Inside the root of a prosthetic finger, the pull cord has to be led round to the palm side of the knuckle. This part guides it there.

Needs, from the axle as datum:
- Axle: a fixed 2 mm steel pin across a fork that is 8.65 mm wide inside.
- Cord: 0.9 mm braided polyethylene. It is turned through 113° with the finger open and 80° when closed, at up to 80 N. Its middle should not bend tighter than 2.7 mm.
- The cord goes slack at each opening. It must find its way back to the middle of the fork by itself and must have no gap to fall into.
- Up to 3 mm of radius is free round the axle.
- It works wet and dusty, without oil, for 300,000 movements. Yearly need: 1,200.

A grooved wheel would leave gaps beside it for a slack cord. This is a drum instead, 8.5 mm long, which fills the fork but for 0.15 mm.

The drum is waisted: 5.4 mm across at its ends and 4.6 mm in the middle, on one long arc. A tightening cord slides down to the waist, where its middle bends at 2.3 + 0.45 = 2.75 mm.

At worst the cord loads the axle with 2 x 80 x sin 56.5° = 133 N. The bore is 2.1 mm, so the pressure is 133 / (2.1 x 8.5) = 7.5 MPa. Acetal runs dry on steel at that load and does not swell much in water.

It is turned from rod. The bore has a lead-in at one end for the pin.

The model, in build123d:

```python
"""Cord roller. A waisted drum that fills the fork behind the knuckle: a slack cord has no edge to fall off, and slides back to the middle"""

from build123d import *

hole_lead = 0.3
guide_d = 2
wheel_root_d = 4.6
wheel_play = 0.1
roller_d, roller_length = 5.4, 8.5
MID = Align.CENTER
MAX = Align.MAX


def wheel_bore(pin_d, length):
    with BuildPart() as p:
        Cylinder((pin_d + wheel_play) / 2, length)
        with Locations((0, 0, length / 2)):
            Cone((pin_d + wheel_play) / 2, (pin_d + wheel_play) / 2 + hole_lead, hole_lead, align=(MID, MID, MAX))
    return p.part


with BuildPart() as p:
    with BuildSketch(Plane.XZ):
        with BuildLine():
            Polyline((roller_d / 2, -roller_length / 2), (0, -roller_length / 2), (0, roller_length / 2), (roller_d / 2, roller_length / 2))
            ThreePointArc((roller_d / 2, roller_length / 2), (wheel_root_d / 2, 0), (roller_d / 2, -roller_length / 2))
        make_face()
    revolve(axis=Axis.Z)
    add(wheel_bore(guide_d, roller_length), mode=Mode.SUBTRACT)

result = p.part
```
